The sloping front of a laboratory instrument's control pod needs a clean white face that frames a display and two keys, and stands up to fingers and mild detergent. The pod's front is 166 x 83 mm with edges rounded by 3.5 mm, and can be recessed to suit. From its centre, the display is seen through an opening of 78 x 26 mm, 12 mm up, with a clear pane 83 x 31 mm lying directly behind this part; the keys are 14 mm square with 4 mm corners, 58 mm to the right, at 22 mm up and 3 mm down, and must move freely. 150 are needed a year.

Polyester film suits a surface that is touched and wiped all day, and the laser cuts it without a die, which 150 a year would hardly repay.

The flat part of the pod's front is 159 x 76 mm. I make the film 152 x 69 mm with 8 mm corners, leaving a 3.5 mm border all round for a shallow recess that protects its edge from being picked up. At 0.5 mm thick it lies flat over the pane's edge, and the recess need be no deeper.

The display opening is 78 x 26 mm, so the film covers the pane's edge by 2.5 mm on each side and hides the joint. Each key gets an opening of 14.6 mm with 4.3 mm corners: 0.3 mm of play all round, so the key does not rub. Adhesive on the back holds it.

CAD program (build123d, mm):

```python
"""Overlay."""

import math
from build123d import *

OVERLAY, OVERLAY_T = (152, 69), 0.5
WINDOW, WINDOW_V = (78, 26), 12
KEY_S, KEY_U, KEY_V = 14, 58, (22, -3)
CUT = Mode.SUBTRACT


def level(z):
    """Sketch plane for (x, y)."""
    return Plane.XY.offset(z)


def outline(points):
    """A face through (u, v) or (u, v, corner radius)."""
    turn = sum(a[0] * b[1] - b[0] * a[1] for a, b in zip(points, [*points[1:], points[0]]))
    face = Face(Wire.make_polygon([p[:2] for p in (points if turn > 0 else points[::-1])]))
    for u, v, r in (p for p in points if len(p) == 3 and p[2]):
        face = face.fillet_2d(r, [face.vertices().sort_by_distance((u, v, 0))[0]])
    return face


def rectangle(u0, u1, v0, v1, r=0):
    return [(u0, v0, r), (u1, v0, r), (u1, v1, r), (u0, v1, r)]


def centred(u, v, w, h, r=0):
    return rectangle(u - w / 2, u + w / 2, v - h / 2, v + h / 2, r)


def slab(plane, points, thickness, mode=Mode.ADD):
    """Extrudes an outline along the plane's normal."""
    return extrude(plane * outline(points), amount=abs(thickness), dir=plane.z_dir * math.copysign(1, thickness), mode=mode)


with BuildPart() as overlay:
    slab(level(0), centred(0, 0, *OVERLAY, 8), -OVERLAY_T)
    slab(level(0), centred(0, WINDOW_V, *WINDOW, 3), -OVERLAY_T, CUT)
    for v in KEY_V:
        slab(level(0), centred(KEY_U, v, KEY_S + 0.6, KEY_S + 0.6, 4.3), -OVERLAY_T, CUT)

result = overlay.part
```
